Two jaws of a one-handed clamp ride on this rail, which sees up to 179 N m across its height together with a pull of 2.26 kN, and must not stay bent. It slides through guides of 20.4 x 5.4 mm and hardened plates with slots 20.2 mm high and 6 mm wide, which bite its edges, and it is fed through them front end first. Measured from the front screw's axis, an M6 screw fixes the end jaw at 0 or at 667.5 mm, with the jaw reaching 24 mm ahead of the screw and 31 mm behind it; a 6 mm spring pin crosses at 27 mm, and something must seat the jaw in its rear place and keep the other jaw from running off the tail. The clamp weighs in the hand, is never oiled, and sells 100,000 a year.

The slots and guides call for a 20 x 5 mm section. Bending gives 179,000 / 333 = 537 MPa, about 560 MPa with the pull and up to 585 MPa at the pin's hole. C45 hardened to about 42 HRC yields near 1,150 MPa, so it springs back.

The stock is cold-drawn flat, so its height is close enough for the plates without grinding. One die pierces it, presses the dimple, chamfers it and parts it before hardening.

- **Length:** 719.5 mm, so that either end finishes nearly flush with the jaw fixed there.
- **Holes:** 6.5 mm for the screw at 0 and 667.5 mm, and 6 mm for the spring pin.
- **Dimple:** 8 mm across and 1.5 mm high, at 639 mm. It seats the jaw over the rear hole and stops the other jaw at the tail.
- **Front corners:** chamfered by 1.5 mm to lead the bar through the plates.

The model, in CadQuery:

```python
"""Bar."""

import cadquery as cq

BAR_H, BAR_T, BAR_EDGE, BAR_TAIL = 20, 5, 0.4, 696
BAR_FRONT, BAR_LEAD = -23.5, 1.5  # the chamfers lead it through the plates
BAR_HOLE, TAIL_HOLE_X = 6.5, 667.5
DIMPLE_X, DIMPLE_D, DIMPLE_H = 639, 8, 1.5
STOP_PIN_X = 27
STOP_PIN_D = 6

bar = (
    cq.Workplane("XY", origin=(BAR_FRONT, 0, 0))
    .box(BAR_TAIL - BAR_FRONT, BAR_H, BAR_T, centered=(False, True, True))
    .edges("|Z and <X")
    .chamfer(BAR_LEAD)
    .edges("|X")
    .fillet(BAR_EDGE)
    .faces(">Z")
    .workplane(origin=(0, 0, 0))
    .pushPoints([(0, 0), (TAIL_HOLE_X, 0)])
    .hole(BAR_HOLE)
    .faces(">Z")
    .workplane(origin=(STOP_PIN_X, 0, 0))
    .hole(STOP_PIN_D)
)

peg = (
    cq.Workplane("XY", origin=(DIMPLE_X, 0, 0))
    .circle(DIMPLE_D / 2)
    .extrude(BAR_T / 2 + DIMPLE_H)
)
recess = (
    cq.Workplane("XY", origin=(DIMPLE_X, 0, -BAR_T / 2))
    .circle(DIMPLE_D / 2)
    .extrude(DIMPLE_H)
)

result = bar.union(peg).cut(recess)
```
